At the back of a servo motor a removable lid must keep out spray to IP65 and protect the resolver, its wiring and the shaft's end. The motor housing's end face is the datum: it is 106 mm across and has an 81.94 mm register standing 4.5 mm proud with an O-ring round it, four M3 threads on a 92 mm circle, and four open ways at 45° to these, 48.7 mm from the axis at their floor, through which a key must reach the motor's own screws. Behind the face, one plug on a 20 mm radius stands 8.3 mm, two on a 32 mm radius stand 5 mm, leads run up to 6.8 mm high as far out as a 34 mm radius, and the shaft turns as far as 11.3 mm on the axis; 2,000 lids a year are needed, and service staff must get them off without prying.

The tallest things under the lid stand near the axis, so a shallow dome fits them with the least depth. It is 15.5 mm deep outside with a 3 mm crown, and clears the shaft's end by 1.2 mm.

A gravity die casting in A356 gives the dome and the four scallops directly. The scallops continue the housing's ways, so the motor can be unbolted with the lid in place. The outside carries on the housing's barrel line.

The joint face and the 82 mm register are turned. The register has 0.06 mm of play and a 0.8 mm lead-in chamfer, which slides over the O-ring without cutting it. Four M3 screws sit in counterbores, with 4 mm of metal under their heads.

An O-ring on a register holds a lid firmly. Two M4 threads on the screw circle therefore let a pair of screws jack it off squarely, without a lever that would scar the sealing face.

The part in CadQuery (millimetres):

```python
"""Rear cover. z runs along the axis: the joint face lies on z = -124, and the crown points toward -z."""

import math
import cadquery as cq

LEAD = 0.5
CLEAR = {2.5: 2.9, 3: 3.4, 4: 4.5, 5: 5.5}
BLUE_D = 119
BLUE_END = -70
MOTOR_END, COVER_EDGE, BARREL_R, BARREL_CREST = -124, -129.5, 310, -60
SCALLOP_Z, SCALLOP_R, SCALLOP_FLOOR, SCALLOP_FLARE, SCALLOP_DRAFT = -96, 4.5, 49.2, 12, 1
MOTOR_SCREWS = 4
MOTOR_ANGLE = 45
REGISTER_D = 82
REGISTER_END = -128.5
REGISTER_CHAMFER = 0.8
COVER_PCD = 92
COVER_SCREWS = 4
COVER_HEAD_D = 6
COVER_HEAD_Z = -128
JACK_D = 4
JACK_ANGLES = (22.5, 202.5)  # two M4 threads, in which screws jack the cover off its O-ring
COVER_CROWN, COVER_WALL, COVER_RIM = -139.5, 3, 1.5


def barrel_d(z):
    rise = lambda at: math.sqrt(BARREL_R ** 2 - (at - BARREL_CREST) ** 2)
    return BLUE_D + 2 * (rise(z) - rise(BLUE_END))


def dome_r(d, height):
    return ((d / 2) ** 2 + height ** 2) / (2 * height)


COVER_BACK_D, COVER_ROOM_D, COVER_ROOM_Z, COVER_ROOM_R, COVER_DOME_D = barrel_d(COVER_EDGE) - 2 * COVER_RIM, 79, -131.3, 2.5, 75.4


def polar(radius, angle):
    return radius * math.cos(math.radians(angle)), radius * math.sin(math.radians(angle))


def spaced(count, first=0):
    return [first + 360 * k / count for k in range(count)]


def bolt_circle(pcd, angles):
    return [polar(pcd / 2, angle) for angle in angles]


def turned_cover():
    """The cover as turned, before the scallops and the holes."""
    front_r, edge_r = barrel_d(MOTOR_END) / 2, barrel_d(COVER_EDGE) / 2
    lean = math.atan2(front_r - edge_r, MOTOR_END - COVER_EDGE)
    back_z = COVER_EDGE - COVER_RIM
    return (
        cq.Workplane("XZ")
        # outside
        .moveTo(front_r - LEAD, MOTOR_END)
        .lineTo(front_r - LEAD * math.sin(lean), MOTOR_END - LEAD * math.cos(lean))
        .lineTo(edge_r, COVER_EDGE)
        .radiusArc((COVER_BACK_D / 2, back_z), 1.5 * COVER_RIM)
        .radiusArc((0, COVER_CROWN), dome_r(COVER_BACK_D, back_z - COVER_CROWN))
        # inside
        .lineTo(0, COVER_CROWN + COVER_WALL)
        .radiusArc((COVER_DOME_D / 2, COVER_ROOM_Z), -dome_r(COVER_DOME_D, COVER_ROOM_Z - COVER_CROWN - COVER_WALL))
        .radiusArc((COVER_ROOM_D / 2, REGISTER_END - LEAD), -COVER_ROOM_R)
        .lineTo(REGISTER_D / 2, REGISTER_END - LEAD)
        .lineTo(REGISTER_D / 2, MOTOR_END - REGISTER_CHAMFER)
        .lineTo(REGISTER_D / 2 + REGISTER_CHAMFER, MOTOR_END)
        .close()
        .revolve(360, (0, 0, 0), (0, 1, 0))
    )


def scallop_outline(z):
    radius = SCALLOP_R + (SCALLOP_Z - z) * math.tan(math.radians(SCALLOP_DRAFT))
    centre, reach = SCALLOP_FLOOR + SCALLOP_R, 10
    lip_x, lip_y = polar(radius, 90 + SCALLOP_FLARE)
    out_x, out_y = polar(reach, SCALLOP_FLARE)
    lip_x += centre
    return (
        cq.Workplane("XY", origin=(0, 0, z))
        .moveTo(lip_x, lip_y)
        .threePointArc((centre - radius, 0), (lip_x, -lip_y))
        .lineTo(lip_x + out_x, -lip_y - out_y)
        .lineTo(lip_x + out_x, lip_y + out_y)
        .close()
        .val()
    )


def scallops():
    """The four ways for the motor screws, which open toward the rear."""
    outlines = [scallop_outline(z) for z in (SCALLOP_Z, COVER_CROWN - 2)]
    one = cq.Workplane(obj=cq.Solid.makeLoft(outlines, True))
    return [one.rotate((0, 0, 0), (0, 0, 1), angle) for angle in spaced(MOTOR_SCREWS, MOTOR_ANGLE)]


def bores(points, d, end):
    """Bores from the height of the crown up to z = end."""
    return (
        cq.Workplane("XY", origin=(0, 0, COVER_CROWN))
        .pushPoints(points)
        .circle(d / 2)
        .extrude(end - COVER_CROWN)
    )


COVER_POINTS = bolt_circle(COVER_PCD, spaced(COVER_SCREWS))
JACK_POINTS = bolt_circle(COVER_PCD, JACK_ANGLES)

cover = turned_cover()
for scallop in scallops():
    cover = cover.cut(scallop)
cover = (
    cover
    .cut(bores(COVER_POINTS + JACK_POINTS, COVER_HEAD_D, COVER_HEAD_Z))
    .cut(bores(COVER_POINTS, CLEAR[3], MOTOR_END))
    .cut(bores(JACK_POINTS, JACK_D, MOTOR_END))
)

result = cover
```
